- Insulates and carries eight double-ended contacts between two trunking rails at 400 V.
- Datum: the joint's middle and the rails' axis; x along the rails, z up.
- Rail faces at x = ±4.5. Each has two slots, 11.6 × 41 mm and 39 mm deep, centred at y = −14.5 and 11.5, with a 4 mm keyway joining them at the top. A wrongly turned rail must not enter.
- Pins: 4 mm, tips at x = ±25.5, four to a slot at 10 mm pitch.
- Contacts: 7.7 × 6.7 mm, 76 mm long; they must float.
- A 5 mm sponge gasket at each rail face, to be squeezed to 3.1 mm.
- Steel channel: 48 mm inside, 1.5 mm walls up to z = 11. The −y wall has a 4 × 9 mm window centred at z = 2.5, the +y wall a 4 mm notch, open at the top, down to z = −2. A lid covers it from z = 13.
- An earth spring with two 2.5 mm holes, 21 mm apart, lies on the +y side.
- Push: 150 N, either way.
- 10,000 a year.

A seam between poles would be a path for tracking, so I mould the body in one piece, in polycarbonate V0. Cores from both ends meet in the middle and form eight chambers, 7.9 × 7 mm there. With the draft, the wall between poles goes from 3 mm to 2.3 mm at the tips. The ends stay open for loading the contacts and are closed by welded caps.

Two tongues on each side, 11.3 × 40.7 mm, fit the slots with 0.15 mm a side. A key 3.7 mm thick bridges them at the top and butts on a rail without a keyway there.

The flange is 2.8 mm thick. A 6 mm post on each side reaches x = 4.5, stops the rail and so fixes the gasket's squeeze.

A lug enters each channel wall. It is 3.8 mm thick but meets the flange over only 2.8 mm. With 75 N at 4 mm from its root, that section, 2.8 × 8.2 mm, sees 28 N/mm², about half of polycarbonate's yield of 60 N/mm². An ear at the top passes over the channel's edge for fitting, then the lid shuts it in. Two pegs are heat staked over the earth spring.

The model, in CadQuery:

```python
"""Jointing block. A lug in each wall of the channel takes the plugging force. The ear passes over the channel's edge for fitting; then the cover shuts it in."""

import math

import cadquery as cq

DRAFT, ROOT_R = 0.5, 0.4  # of all mouldings
RAIL = 46
PILOT_D = 2
SLEEVE_W = 51
SLEEVE_T = 1.5
WINDOW_W, WINDOW_H, WINDOW_Z = 4, 9, 2.5
POLES_Y, COLUMN_PITCH, POLE_PITCH = -1.5, 26, 10
COLUMNS = [(POLES_Y + side * COLUMN_PITCH / 2, 0) for side in (-1, 1)]
POLES = [(y, (1.5 - row) * POLE_PITCH) for y, _ in COLUMNS for row in range(4)]
BLOCK_W, BLOCK_H, BLOCK_FLANGE_X, BLOCK_PLAY, EAR_H = 44.4, 45.4, 1.4, 0.2, 9
TONGUE_L = 40.5
TONGUE_W, TONGUE_H, TONGUE_R, KEY_T, STOP_D = 11.3, 40.7, 2, 3.7, 6
CHAMBER_W = 7.9
CHAMBER_H = 7
GASKET_FITTED = 3.1
BOW_T = 0.5
PEG_D = 2.4
PEG_HEAD_D = 4
PEG_HEAD_H = 0.6
PEG_PITCH = 21
BOW_Y = POLES_Y + BLOCK_W / 2
PEGS = [(0, side * PEG_PITCH / 2) for side in (-1, 1)]


def rounded(width, height, radius):
    """A rectangle with rounded corners."""
    return cq.Sketch().rect(width, height).vertices().fillet(radius).reset()


def plug_section(margin=0):
    """Two tongues and the key that bridges them at the top: it butts on a rail that is rolled over or turned end over end."""
    key_z = TONGUE_H / 2 - KEY_T - margin
    return (
        cq.Sketch()
        .push([(POLES_Y, 0)])
        .rect(COLUMN_PITCH + TONGUE_W + 2 * margin, TONGUE_H + 2 * margin)
        .reset()
        .push([(POLES_Y, key_z - RAIL / 2)])
        .rect(COLUMN_PITCH - TONGUE_W - 2 * margin, RAIL, mode="s")
        .reset()
        .vertices("not (>Y or <Y)")
        .fillet(TONGUE_R - margin)
        .reset()
        .vertices(">Y or <Y")
        .fillet(TONGUE_R + margin)
        .reset()
    )


staked = True

# flange and ear
ear_w = SLEEVE_W / 2 - SLEEVE_T - BLOCK_PLAY
block = (
    cq.Workplane("YZ", origin=(0, POLES_Y, 0))
    .placeSketch(rounded(BLOCK_W, BLOCK_H, TONGUE_R))
    .extrude(BLOCK_FLANGE_X)
)
ear = (
    cq.Workplane("YZ", origin=(0, ear_w / 2, (BLOCK_H - EAR_H) / 2))
    .placeSketch(rounded(ear_w, EAR_H, TONGUE_R))
    .extrude(BLOCK_FLANGE_X)
)
block = block.union(ear)

# lugs
lugs = (
    cq.Workplane("YZ", origin=(0, 0, WINDOW_Z))
    .placeSketch(rounded(SLEEVE_W, WINDOW_H - 4 * BLOCK_PLAY, ROOT_R))
    .extrude((WINDOW_W - BLOCK_PLAY) / 2)
    .cut(cq.Workplane("YZ", origin=(0, POLES_Y, 0)).rect(BLOCK_W, BLOCK_H).extrude(WINDOW_W))
)
block = block.union(lugs)

# stop for the gasket's squeeze
stop = (
    cq.Workplane("YZ", origin=(BLOCK_FLANGE_X, POLES_Y, 0))
    .circle(STOP_D / 2)
    .extrude(GASKET_FITTED, taper=DRAFT)
)
block = block.union(stop)

# tongues, with a fillet around their root
plug_l = TONGUE_L - BLOCK_FLANGE_X
plug_tip = plug_section(-plug_l * math.tan(math.radians(DRAFT)))
plug = (
    cq.Workplane("YZ", origin=(BLOCK_FLANGE_X, 0, 0))
    .placeSketch(plug_section(), plug_tip.moved(cq.Location(cq.Vector(0, 0, plug_l))))
    .loft(ruled=True)
)
plug_y = (COLUMN_PITCH + TONGUE_W) / 2 + 0.1
plug_z = TONGUE_H / 2 + 0.1
plug_edges = cq.selectors.BoxSelector(
    (BLOCK_FLANGE_X - 0.01, POLES_Y - plug_y, -plug_z),
    (BLOCK_FLANGE_X + 0.01, POLES_Y + plug_y, plug_z),
)
stop_edge = cq.selectors.BoxSelector(
    (BLOCK_FLANGE_X - 0.01, POLES_Y - STOP_D / 2, -STOP_D / 2),
    (BLOCK_FLANGE_X + 0.01, POLES_Y + STOP_D / 2, STOP_D / 2),
)
block = block.union(plug).edges(plug_edges - stop_edge).fillet(ROOT_R)

# chambers
chamber = (
    cq.Workplane("YZ")
    .placeSketch(rounded(CHAMBER_W, CHAMBER_H, ROOT_R))
    .extrude(TONGUE_L, taper=-DRAFT)
)
for y, z in POLES:
    block = block.cut(chamber.translate((0, y, z)))

pilot = cq.Workplane("YZ", origin=(0, POLES_Y, 0)).circle(PILOT_D / 2).extrude(TONGUE_L)
block = block.cut(pilot).mirror("YZ", union=True)

# heat staked over the earth contact
head = PEG_HEAD_D if staked else PEG_D
pegs = (
    cq.Workplane("XZ", origin=(0, BOW_Y, 0))
    .pushPoints(PEGS)
    .circle(PEG_D / 2)
    .extrude(-BOW_T)
)
heads = (
    cq.Workplane("XZ", origin=(0, BOW_Y + BOW_T, 0))
    .pushPoints(PEGS)
    .circle(head / 2)
    .extrude(-PEG_HEAD_H * (PEG_HEAD_D / head) ** 2)
)
block = block.union(pegs).union(heads)

result = block
```
